A robot's brush head hangs on two 12 mm pins and is lifted on and off by hand; this part, 400 a year, joins the head's beam to one pin. The pin's axis runs parallel to the beam, 40 mm behind its rear face and level with its middle, in a flanged plastic bush 14 mm outside and 14 mm long under its 1 mm flange; a fixed bracket stands beside it with 1 mm of side play. The beam is 40 mm high and takes M5 nuts in two rows 20 mm apart, with holes for 4 mm pins midway between them, 18 mm either side of the lug's centre, and a knock at one end of the head loads a lug with up to 340 N.

With the bush 14 mm long, the web is 14 mm thick, so the bush is held over its whole length. Its pressure is 340 N / (12 x 15 mm²) = 1.9 MPa, which is little for a plastic bush.

The web stands in the middle of a 52 x 40 x 8 mm base, like a T, so that two M5 screws fit on each side of it and the load doesn't twist the joint. Two 4 mm holes in the back, 6 mm deep, take grooved pins that place the lug on the beam.

Someone holding a heavy head must find a gap with only 1 mm to spare, so the 16 mm radius nose has 3 mm chamfers on both sides. The roots have 3 mm fillets. It is milled from 6061 and the seat reamed, since the pin must run parallel to the beam.

The part in CadQuery (millimetres):

```python
"""Head lug."""

import math
import cadquery as cq

SIDES = (-1, 1)  # right, left
CLEAR = {3: 3.4, 4: 4.5, 5: 5.5, 6: 6.6, 8: 9}
EDGE = 0.5  # lead-in at both ends of the bush's seat
PROFILE_W = 20
PROFILE_H = 40
SLOT_PITCH = 20
SLOTS = (-SLOT_PITCH / 2, SLOT_PITCH / 2)
DOWEL_D = 4
DOWEL_IN = 6
PIVOT_U = 150
LUG_W, LUG_BASE, LUG_T, LUG_NOSE, LUG_SCREW, LUG_FILLET = 52, 8, 14, 16, 18, 3
LUG_LEAD = 3
PIVOT_BUSH = (12, 14, 15, 20, 1)
HEAD_BEAM_U = 100
BEAM_BACK = HEAD_BEAM_U + PROFILE_W / 2


def along(point, length, heading):
    return point[0] + length * math.cos(math.radians(heading)), point[1] + length * math.sin(math.radians(heading))


def lug_side(reach):
    """A lug seen along its pin: x from the beam's face to the nose."""
    corner = cq.Vector(LUG_BASE + LUG_FILLET - reach, PROFILE_H / 2)
    touch = along((reach, 0), LUG_NOSE, math.degrees(math.atan2(corner.y, corner.x) - math.acos(LUG_NOSE / corner.Length)))
    return (
        cq.Workplane("XY")
        .moveTo(*touch)
        .lineTo(reach + corner.x, corner.y)
        .lineTo(0, corner.y)
        .lineTo(0, -corner.y)
        .lineTo(reach + corner.x, -corner.y)
        .lineTo(touch[0], -touch[1])
        .threePointArc((reach + LUG_NOSE, 0), touch)
        .close()
    )


LUG_REACH = PIVOT_U - BEAM_BACK
reach = LUG_REACH
bore = PIVOT_BUSH[1]

lug = lug_side(reach).extrude(LUG_W / 2, both=True)
for s in SIDES:
    lug = lug.cut(
        cq.Workplane("XY")
        .box(2 * reach, 2 * PROFILE_H, LUG_W)
        .edges("|Y")
        .fillet(LUG_FILLET)
        .translate((LUG_BASE + reach, 0, s * (LUG_T / 2 + LUG_W / 2)))
    )
for s in SIDES:
    face = cq.Workplane(cq.Plane((reach, 0, s * LUG_T / 2), (1, 0, 0), (0, 0, s)))
    lug = lug.copyWorkplane(face).pushPoints([(0, 0)]).cskHole(bore, bore + 2 * EDGE, 90, LUG_T)
lug = lug.cut(
    cq.Workplane("YZ")
    .pushPoints([(y, s * LUG_SCREW) for y in SLOTS for s in SIDES])
    .circle(CLEAR[5] / 2)
    .extrude(reach + LUG_NOSE)
)
lug = lug.cut(
    cq.Workplane("YZ")
    .pushPoints([(0, s * LUG_SCREW) for s in SIDES])
    .circle(DOWEL_D / 2)
    .extrude(DOWEL_IN)
)
# lead-in across the nose
lug = lug.cut(
    cq.Workplane("XZ")
    .pushPoints([(reach + LUG_NOSE, s * LUG_T / 2) for s in SIDES])
    .polygon(4, 2 * LUG_LEAD)
    .extrude(PROFILE_H, both=True)
)

result = lug
```
